- Stiffens a side wall of a vacuum chamber and joins the ribs on roof and floor, so that the four form a closed hoop.
- Wall: 280 high outside, 2.5 thick, running into corners of 14.5 outer radius.
- Roof and floor ribs: 28 wide, 22 high, on walls 305 wide outside, ends mitred at 45° from the chamber's corner; their outer webs, 1.5 thick, run on past the mitre.
- Load: atmosphere on a 130 mm width of wall, 13 N for each mm of height.
- Heater plates leave 40 mm between them for the rib. It may stand out 30 at most, under insulation.
- On two of the four, a 5 mm tie rod is fixed across the outer face, 40 from mid-height, and pulls along the chamber with up to about 260 N.
- Up to about 330 °C.
- 8,000 a year.

Joined to its neighbours, the rib acts as a beam with held ends: 13 x 280² / 12 = 85,000 N mm at the corners. The roof and floor ribs are longer and turn the corners harder, which makes it 13 x (305² - 305 x 280 + 280²) / 12 = 93,000 N mm. A channel puts metal far from the wall, where it works hardest. Folded from 1.5 mm stainless 304, 28 wide and 22 high, and counted with the wall it is welded to, it has about 1,280 mm³ of section modulus. That gives 73 MPa in bending, against a yield near 107 at this heat. The same alloy as the wall also grows with it.

The channel's open side faces the wall. Its legs are cut to follow the round corners and mitred at 45°, so the hoop closes without corner plates. The web is 321 long and butts under the webs of the roof and floor ribs, which gives the corner weld an outer face as well.

The laser cuts mitres and curves in the flat, and two bends finish the piece. The flat web gives the tie rod its seat.

CAD program (FreeCAD, mm):

```python
"""Side rib, lying flat: x runs along the wall's height from its middle, y along the chamber, and z out from the wall's outer face."""

import FreeCAD as App
import Part
from FreeCAD import Vector

STRAP = 1.5
ROOM_H = 275
ROOM_R = 12
WALL = 2.5
SHELL_H = ROOM_H + 2 * WALL
SHELL_R = ROOM_R + WALL
RIB_W = 28
RIB_H = 22


def channel(w, h, length, t):
    """Stands on its legs on z = 0 and runs along x."""
    def block(w, h, r):
        box = Part.makeBox(length, w, h, Vector(-length / 2, -w / 2, 0))
        # the two upper edges along x
        edges = [e for e in box.Edges
                 if abs(e.CenterOfMass.z - h) < 1e-6 and abs(e.CenterOfMass.x) < 1e-6]
        return box.makeFillet(r, edges)

    return block(w, h, 2 * t).cut(block(w - 2 * t, h - t, t))


wall = SHELL_H
lap = 0

half = wall / 2
rib = channel(RIB_W, RIB_H + SHELL_R, wall + 2 * (RIB_H - 2 * STRAP), STRAP)
rib = rib.translated(Vector(0, 0, -SHELL_R))

# mitred ends
corners = [(half - SHELL_R, -SHELL_R), (half + RIB_H, RIB_H), (-half - RIB_H, RIB_H), (SHELL_R - half, -SHELL_R)]
outline = Part.makePolygon([Vector(x, -RIB_W, z) for x, z in corners + corners[:1]])
rib = rib.common(Part.Face(outline).extrude(Vector(0, 2 * RIB_W, 0)))

# room for the shell, with its two upper edges along y rounded
shell = Part.makeBox(wall, 2 * RIB_W, wall, Vector(-half, -RIB_W, -wall))
edges = [e for e in shell.Edges
         if abs(e.CenterOfMass.z) < 1e-6 and abs(e.CenterOfMass.y) < 1e-6]
rib = rib.cut(shell.makeFillet(SHELL_R, edges))

# strap along the top
length = wall + 2 * (RIB_H - STRAP + lap)
width = RIB_W - 4 * STRAP
strap = Part.makeBox(length, width, STRAP, Vector(-length / 2, -width / 2, RIB_H - STRAP))

result = rib.fuse(strap).removeSplitter()
Part.show(result)
```
